A small water tank inside a robot vacuum feeds its mops. It needs a lid that is closed for good. Datum: the robot's centre, x right, y forward, z from the floor, in mm.

- The tank is clear polycarbonate, open at the top at z 62. Its outline has corners at (-110, -49), (-158, -49), (-150, -70), (-132, -98) and (-112, -104), rounded by 5. That is its size at the foot, z 26; the outside leans in by 0.38 on the way up. At the top the inside lies 2 within that outline, so the wall there is 1.6 thick.
- Three soft tubes of Ø3 pass through at (-118, -60), (-122, -92) and (-140, -60). The first reaches down to the tank's floor.
- A level probe with a body of Ø6 and a flange of Ø9 sits at (-130, -74). Its flange rests 1.6 above the tank's rim.
- The robot's deck begins at z 77.
- Water without pressure, but the robot tilts and shakes, and electronics are near.
- 60,000 a year.

A joint that never opens and sits near electronics is best welded, and welding wants the same plastic on both sides. So the lid is polycarbonate too, injection moulded in two halves.

It is a plate of 1.6 mm, which puts the probe's flange at its height. The edge stays 0.3 mm inside the tank's nominal outline, within 0.1 mm of the wall's outer face at the top. Below it, a rim 1.2 mm wide and 2 mm deep fits the tank's inside with 0.1 mm to spare and centres the lid for welding.

A plate that lay flat on the tank's wall would weld badly: an ultrasonic weld between two flat faces melts unevenly and can leak. So the plate's underside has a pointed ridge, 0.5 mm high and 0.6 mm wide at its foot, all round at 1.2 mm inside the tank's nominal outline. There it meets the middle of the wall and melts first. Its section of 0.15 mm² spreads over the 1.6 mm wall to a film of about 0.1 mm, so the probe's flange stays within 0.1 mm of its height.

Each tube passes through a boss of Ø6 that hangs 3 mm below the plate. With the plate this gives 4.6 mm of length to hold and seal the tube, where the plate alone would give 1.6 mm. The holes narrow downward from about 3.2 to 3 mm, so the tube fits closely at the bottom while the sealant sets. The probe's hole is 6.1 mm, and the probe is sealed in as well.

The part in CadQuery (millimetres):

```python
"""Tank lid."""

import cadquery as cq

THIN = 1.6
DRAFT = 1.0  # degrees: the tubes' bosses and holes
TANK = [(-110, -49), (-158, -49), (-150, -70), (-132, -98), (-112, -104)]
TANK_TOP = 62
TANK_PORTS = [(-118, -60), (-122, -92), (-140, -60)]
LEVEL_PROBE = (-130, -74)

outline = cq.Wire.makePolygon([(x, y, TANK_TOP) for x, y in TANK], close=True)
outline = outline.fillet2D(5, outline.Vertices())


def grown(by):
    return cq.Workplane("XY").newObject([outline]).toPending().offset2D(by)


def level(z):
    return cq.Workplane("XY", origin=(0, 0, z))


lid = grown(-0.3).extrude(THIN)

# A pointed ridge for the weld. The lid is drawn in its welded place, so the ridge reaches into the tank's wall, where it melts
ridge = grown(-0.9).extrude(-0.5, taper=30).cut(grown(-1.5).extrude(-0.5, taper=-30))
rim = grown(-2.1).extrude(-2).cut(grown(-3.3).extrude(-2))
bosses = level(TANK_TOP).pushPoints(TANK_PORTS).circle(6 / 2).extrude(-3, taper=DRAFT)
lid = lid.union(ridge).union(rim).union(bosses)

# three tubes and the probe are sealed in
tubes = level(TANK_TOP + 2).pushPoints(TANK_PORTS).circle(3.2 / 2).extrude(-6, taper=DRAFT)
probe = level(TANK_TOP - 1).pushPoints([LEVEL_PROBE]).circle(6.1 / 2).extrude(3)
result = lid.cut(tubes).cut(probe)
```
